The underside of a small servo needs a cover that closes over the circuit board and takes the heads of the case screws.

Datum: centre of the outer floor, z up, mm.

- Case above: 22.5 × 11.5, corners R0.9, rim at z 5.3. Its locating ribs reach 1.0 down inside the cover.
- Four screws Ø1.2 from below at (±9.9, ±4.4), heads Ø2 × 1, standing no more than 0.5 below the floor.
- Board 16.2 × 9.2 × 0.8, centred, with a 5 wide tab out to x −10, underside at z 1.95, with low parts and solder beneath. It is soldered to the motor and the potentiometer, which are fixed in the case above, and must not be pushed.
- Motor at x 5.95: Ø10, 8 across flats along x, its end at z 4.1. Catch it if its glue lets go.
- Lead at the −x end: three Ø1.1 cores side by side, centred at z 3.3. A 3.28 wide tongue from above ends at z 3.65 and clamps them.
- −20 to +60 °C, dry; 100,000 a year.

The cover is a shallow tray in PA6-GF30, injection moulded, with 0.8 mm walls and floor. Its outline is 0.05 mm inside the case above, so a mismatch of up to 0.05 mm leaves no lip sticking out.

The corners are relieved by 0.6 mm, which lets the 1 mm heads stand only 0.4 mm proud. Corner posts above them carry the clamping force up to the case, and a ledge round each post keeps 0.8 mm of wall beside the relief. The ledges stop 0.2 mm short of the board's corners: they limit its sag but cannot load the solder joints. Between them the floor lies 1.15 mm under the board, for the low parts.

The posts and the side walls are cut back round the motor's end, which leaves the side walls 0.55 mm thick there. A rib beyond the board's end rises to 0.25 mm below the motor and catches it if the glue fails.

The notch for the lead is 3.4 mm wide with its floor at z 2.75. Against the tongue that leaves 0.9 mm for 1.1 mm cores, a squeeze of 0.2 mm to clamp them.

CAD program (CadQuery, mm):

```python
"""Bottom cover."""

import math
import cadquery as cq

LENGTH, WIDTH, CORNER_R = 22.5, 11.5, 0.9
WALL, DRAFT, INSIDE_R = 0.8, 0.5, 0.2
HEAD_PROUD = 0.4
BOTTOM_H, MIDDLE_H = 5.3, 11.8
Z_BOTTOM = HEAD_PROUD
Z_MIDDLE = Z_BOTTOM + BOTTOM_H
Z_TOP = Z_MIDDLE + MIDDLE_H
SEAM_BREAK = 0.1
SCREW_X, SCREW_Y = 9.9, 4.4
SCREW_PLACES = [(sx * SCREW_X, sy * SCREW_Y) for sx in (-1, 1) for sy in (-1, 1)]
HEAD_H = 1.0
SCREW_HOLE_D = 1.4
POST_R = 1.4
CHANNEL_W = 1.2
RELIEF_R, RELIEF_H = 1.4, HEAD_H - HEAD_PROUD
STAGES = [(0.2, 9, 45), (0.2, 12, 48), (0.25, 12, 36), (0.25, 11, 37)]  # module, pinion, wheel
CENTRES = [module * (pinion + wheel) / 2 for module, pinion, wheel in STAGES]
OUTPUT_X = -5.45
PIN_X = OUTPUT_X + CENTRES[3]
MOTOR_X = PIN_X + CENTRES[0]
GEAR_GAP = 0.25
END_PLAY = 0.15
MOTOR_D, MOTOR_FLATS, MOTOR_L = 10.0, 8.0, 12.0
DECK_T = 1.0
BOTTOM_INSET = 0.05
BOARD_Z, BOARD_T = 2.35, 0.8
LEDGE_R, LEDGE_GAP, PROP_X, PROP_W = RELIEF_R + WALL, 0.2, 8.8, 1.2
CORE_D = 1.1
LEAD_Z = BOARD_Z + BOARD_T + CORE_D / 2
NOTCH_W = 3 * CORE_D + 0.1
SLOPE = math.tan(math.radians(DRAFT))


def level(z):
    return cq.Workplane("XY", origin=(0, 0, z))


def room_outline(z, inset, post_r, edge_r=0.0):
    """The inside of the case at a level, with a post in each corner; edge_r rounds the posts' corners with the walls."""
    x, y = LENGTH / 2 - WALL - inset, WIDTH / 2 - WALL - inset
    a, b = SCREW_X - post_r, SCREW_Y - post_r
    points = [
        (x, -b), (x, b), (a, b), (a, y), (-a, y), (-a, b),
        (-x, b), (-x, -b), (-a, -b), (-a, -y), (a, -y), (a, -b),
    ]
    wire = cq.Wire.makePolygon([cq.Vector(px, py, z) for px, py in points], close=True)

    def beyond_screw(v):
        return max(abs(v.X) - SCREW_X, abs(v.Y) - SCREW_Y)

    wire = wire.fillet2D(post_r, [v for v in wire.Vertices() if beyond_screw(v) < 0])
    if edge_r:
        wire = wire.fillet2D(edge_r, [v for v in wire.Vertices() if beyond_screw(v) > INSIDE_R])
    return level(z).newObject([wire]).toPending()


def bottom_cover_skin():
    """The outside of the bottom cover, solid, with its corners relieved for the screw heads."""
    skin = (
        level(BOTTOM_H)
        .sketch()
        .rect(LENGTH - 2 * BOTTOM_INSET, WIDTH - 2 * BOTTOM_INSET)
        .vertices()
        .fillet(CORNER_R)
        .finalize()
        .extrude(-BOTTOM_H, taper=DRAFT)
        .faces("<Z")
        .edges()
        .chamfer(SEAM_BREAK)
    )
    reliefs = (
        level(0)
        .rarray(2 * (SCREW_X + RELIEF_R), 2 * (SCREW_Y + RELIEF_R), 2, 2)
        .rect(4 * RELIEF_R, 4 * RELIEF_R)
        .extrude(RELIEF_H)
        .edges("|Z")
        .fillet(RELIEF_R)
    )
    return skin.cut(reliefs)


ledge_z, cap_z = BOARD_Z - LEDGE_GAP - Z_BOTTOM, Z_TOP - DECK_T - MOTOR_L - GEAR_GAP - Z_BOTTOM
cover = bottom_cover_skin()

# Board room, with a ledge over each screw's head; the ledges stand just under the board's corners
room = room_outline(BOTTOM_H, BOTTOM_INSET, POST_R + BOTTOM_INSET, 2 * INSIDE_R).extrude(
    ledge_z - BOTTOM_H, taper=DRAFT
)
# The well has its nominal size at the cover's underside, so its draft widens it at the ledges
well_growth = SLOPE * ledge_z
well = (
    room_outline(ledge_z, BOTTOM_INSET + SLOPE * (BOTTOM_H - ledge_z) - well_growth, LEDGE_R - well_growth)
    .extrude(WALL - ledge_z, taper=DRAFT)
    .faces("<Z")
    .edges()
    .fillet(INSIDE_R)
)
cover = cover.cut(room).cut(well)

# Room for the motor's brush cap between the posts, and a rib under it
cap_depth = BOTTOM_H + END_PLAY - cap_z
can_d, can_flats = MOTOR_D + 2 * END_PLAY, MOTOR_FLATS + 2 * END_PLAY
flats = level(BOTTOM_H).center(MOTOR_X, 0).rect(can_flats, 2 * can_d).extrude(-cap_depth, taper=DRAFT)
can = level(BOTTOM_H).center(MOTOR_X, 0).circle(can_d / 2).extrude(-cap_depth, taper=DRAFT).intersect(flats)
cover = cover.cut(can)

# Two channels that open the screws' holes into the motor's pocket, where only a skin would be left
for y in (-SCREW_Y, SCREW_Y):
    channel = (
        cq.Workplane(cq.Plane(origin=(SCREW_X, y, BOTTOM_H), xDir=(MOTOR_X - SCREW_X, -y, 0), normal=(0, 0, 1)))
        .center(POST_R, 0)
        .rect(2 * POST_R, CHANNEL_W)
        .extrude(-cap_depth)
    )
    cover = cover.cut(channel)

prop_l = LENGTH / 2 - WALL / 2 - PROP_X
rib = level(WALL).center(PROP_X + prop_l / 2, 0).rect(prop_l, PROP_W).extrude(cap_z - WALL, taper=DRAFT)
cover = cover.union(rib)

# Notch for the lead
notch_z = LEAD_Z - CORE_D / 2 - Z_BOTTOM
notch_foot = NOTCH_W / 2 - SLOPE * BOTTOM_H
notch = (
    cq.Workplane("YZ", origin=(-LENGTH / 2, 0, 0))
    .polyline([
        (-notch_foot, notch_z),
        (notch_foot, notch_z),
        (NOTCH_W / 2, notch_z + BOTTOM_H),
        (-NOTCH_W / 2, notch_z + BOTTOM_H),
    ])
    .close()
    .extrude(2 * WALL)
)
cover = cover.cut(notch)

screw_hole = cq.Solid.makeCone(SCREW_HOLE_D / 2, SCREW_HOLE_D / 2 + SLOPE * BOTTOM_H, BOTTOM_H)
cover = cover.cut(level(0).pushPoints(SCREW_PLACES).eachpoint(lambda loc: screw_hole.moved(loc)))

result = cover
```
